- Carries three gearmotors behind a robot's forearm and keeps their centres true. The gearmotors hang at its back.
- Datum: the forearm's axis (0, 0) and the plate's front face. Millimetres throughout.
- Four pillars at (±72, ±54), each with a 10 mm spigot 2.5 long and an M6 thread.
- At (0, 0): a spacer with a 38 mm pilot, four M5 screws on a 52 circle.
- At (−72, 0): a reducer with a 40 mm pilot, four M5 on a 52 circle.
- At (146.2, 0): a belt drive's reducer, 40 mm pilot, four M5 on a 70 circle. It must move 8 mm each way along x; belt pull 620 N.
- A pulley 100 mm across turns about (0, 0), 4 mm ahead of the plate.
- Also carried, at its back: an air nozzle and an earth lug, M6 each, and a small switch on two M4 screws 36 mm apart.
- It enters sideways through an opening from y = −88 to +70.
- 150 a year.

Gear and belt centres both depend on this plate, so all its seats are milled in one set-up. The outline is cut by laser from 8 mm C45. The belt drive stands 74 mm outside the pillars, but the belt's pull runs parallel to the plate and close to it, so it bends the plate little.

The belt reducer's pilot and its four screws sit in slots with 8 mm of travel each way, so the belt is tightened without a tensioner. The other two units have fixed round seats.

The spacer's M5 heads are 5 mm tall and would touch the pulley, which runs 4 mm away. They and the fixed reducer's sit in counterbores 4 mm deep, which leaves 3 mm of air and 4 mm of steel under the heads. The belt reducer's heads stand on the plate's face, well outside this pulley, but the belt runs partly over two of them. These four are therefore button heads, 2.75 mm tall, which leaves at least 1.25 mm of air under the belt. The pillars' spigots enter 3 mm recesses that locate the plate.

The outline wraps closely round the mountings and is 128 mm high, so it passes the opening. Threads for nozzle, earth lug and switch use the free areas.

The model, in OpenSCAD:

```openscad
// Motor plate. Its front face lies at z = 82 and its back at z = 74; z points forward along the forearm's axis.

$fn = 96;
eps = 0.01;

M4 = 4;
M6 = 6;
CLEARANCE_M5 = 5.5;
CLEARANCE_M6 = 6.6;
COUNTERBORE_M5 = 10;

FITTING_SCREWS = [[0, 18], [0, -18]];
J4_CENTRES = 72;
J5_CENTRES = 146.2;
BELT_TRAVEL = 8;
MOTOR_PLATE = 74;
MOTOR_PLATE_T = 8;
PILLARS = [[72, 54], [-72, 54], [-72, -54], [72, -54]];
PILLAR_PILOT = 10;
SMALL_PILOT = 40;
SMALL_CIRCLE = 52;

function circle_of(d, count) =
    [for (k = [0 : count - 1]) d / 2 * [cos((k + 0.5) * 360 / count), sin((k + 0.5) * 360 / count)]];

function about(at, points) = [for (p = points) at + p];

PLATE_FRONT = MOTOR_PLATE + MOTOR_PLATE_T;
SMALL_SCREWS = circle_of(SMALL_CIRCLE, 4);
SLOT_SCREWS = circle_of(70, 4);
LANTERN_PILOT = 38;
J4_MOTOR_AT = [-J4_CENTRES, 0];  // J4: the fixed reducer
J5_MOTOR_AT = [J5_CENTRES, 0];   // J5: the belt drive's, which stands out beyond the pillars
REDUCER_SLOTS = about(J5_MOTOR_AT, SLOT_SCREWS);
SLOT_WIDTH = 6;
PLATE_NOZZLE = [0, -47];
PLATE_EARTH = [-40, -50];
PLATE_SWITCH = [72, 0];

module discs(d, points) {
    for (p = points)
        translate(p) circle(d = d);
}

module motor_plate_sketch() {
    end = REDUCER_SLOTS[0][0];
    side = REDUCER_SLOTS[0][1];
    hull() {
        discs(20, PILLARS);
        discs(70, [J4_MOTOR_AT]);
        discs(20, [[end + BELT_TRAVEL, side], [end + BELT_TRAVEL, -side]]);
    }
}

// Lets J5's reducer slide until the belt is taut.
module belt_slot(width, at) {
    hull()
        discs(width, about(at, [[-BELT_TRAVEL, 0], [BELT_TRAVEL, 0]]));
}

module counterbores(d, depth, points) {
    translate([0, 0, PLATE_FRONT - depth])
        linear_extrude(depth + eps)
            discs(d, points);
}

difference() {
    translate([0, 0, MOTOR_PLATE])
        linear_extrude(MOTOR_PLATE_T)
            difference() {
                motor_plate_sketch();

                // openings
                discs(LANTERN_PILOT, [[0, 0]]);
                discs(SMALL_PILOT, [J4_MOTOR_AT]);
                belt_slot(SMALL_PILOT + 0.1, J5_MOTOR_AT);
                for (at = REDUCER_SLOTS)
                    belt_slot(SLOT_WIDTH, at);

                // screw holes
                discs(CLEARANCE_M5, concat(SMALL_SCREWS, about(J4_MOTOR_AT, SMALL_SCREWS)));
                discs(CLEARANCE_M6, PILLARS);
                discs(M6, [PLATE_NOZZLE, PLATE_EARTH]);
                discs(M4, about(PLATE_SWITCH, FITTING_SCREWS));
            }

    counterbores(COUNTERBORE_M5, 4, concat(SMALL_SCREWS, about(J4_MOTOR_AT, SMALL_SCREWS)));
    counterbores(PILLAR_PILOT, 3, PILLARS);
}
```
